A drone's motor stands on this part, which closes the top of a plastic housing at the arm's end.

Requirements, from the motor's axis, with x outward along the arm:

- It lies in a recess 57 mm across that runs in tangents to a neck 17.2 mm wide at x −30.2.
- Four M3 screws come up through the housing at radius 23.5 mm, 45° off the x axis. No tool can hold nuts above once the motor is on.
- Motors have four M3 threads on a 25 mm circle, also at 45°, and are screwed on from below. Spares with 16 and 19 mm circles should fit too.
- Three 3.4 mm leads rise side by side at x 22 through a split bush with a 15 × 5 mm oval neck, long side across the arm.
- Thrust 40 N, torque 1 N m.
- Rain and vibration; 18,000 a year.

Thrust gives 10 N at each motor screw, 11 mm inside the housing's screw. On a strip 10 mm wide, less a 3.2 mm slot, 2 mm of sheet bears 110 / (6.8 × 2² / 6) = 24 MPa. Torque adds 1,000 / (4 × 12.5) = 20 N of shear a screw. Both are small for 5052-H32.

Four radial slots, 3.2 mm wide, have their end centres on 16 and 25 mm circles. They take all three motor patterns without extra holes.

The housing's screws meet clinch nuts in 4.2 mm holes. These can't turn, so the motor may stay on while the housing is opened from below.

A 15 × 5 mm slot at x 22 holds the lead bush and leaves at least 3.2 mm of metal to the edge. The outline keeps 0.2 mm of play in its recess. A progressive die stamps the plate, and anodising protects it.

The part in build123d (millimetres):

```python
"""Motor plate."""

import math
from build123d import *

CUT = Mode.SUBTRACT
M3_CLEAR = 3.2
PLATE_D = 56.6
PLATE_T = 2
PLATE_NECK = (-30, 8.5)
PLATE_SCREW_R = 23.5
PLATE_CORNER = 3
CLINCH_HOLE = 4.2
MOTOR_PCD, MOTOR_PCD_SMALL = 25, 16  # four M3 on 25 mm; the slots take 16 and 19 mm bases too
LEAD_R, LEAD_SLOT = 22, (15, 5)


def teardrop(d, neck, z):
    """A circle that runs on in two tangents to a flat neck."""
    x, y = neck
    turn = math.atan2(y, x) - math.acos(d / 2 / math.hypot(x, y))
    tangent = (d / 2 * math.cos(turn), d / 2 * math.sin(turn))
    with BuildSketch(Plane.XY.offset(z)) as sketch:
        with BuildLine():
            ThreePointArc((tangent[0], -tangent[1]), (d / 2, 0), tangent)
            Polyline(tangent, (x, y), (x, -y), (tangent[0], -tangent[1]))
        make_face()
    return sketch.sketch


def plate_outline():
    with BuildSketch() as sketch:
        add(teardrop(PLATE_D, PLATE_NECK, 0))
        fillet(sketch.vertices().group_by(Axis.X)[0], PLATE_CORNER)
    return sketch.sketch


with BuildPart() as plate:
    with BuildSketch():
        add(plate_outline())
        with PolarLocations(PLATE_SCREW_R, 4, 45):
            Circle(CLINCH_HOLE / 2, mode=CUT)
        with PolarLocations((MOTOR_PCD + MOTOR_PCD_SMALL) / 4, 4, 45):
            SlotCenterToCenter((MOTOR_PCD - MOTOR_PCD_SMALL) / 2, M3_CLEAR, mode=CUT)
        with Locations((LEAD_R, 0)):
            SlotOverall(*LEAD_SLOT, rotation=90, mode=CUT)
    extrude(amount=PLATE_T)

result = plate.part
```
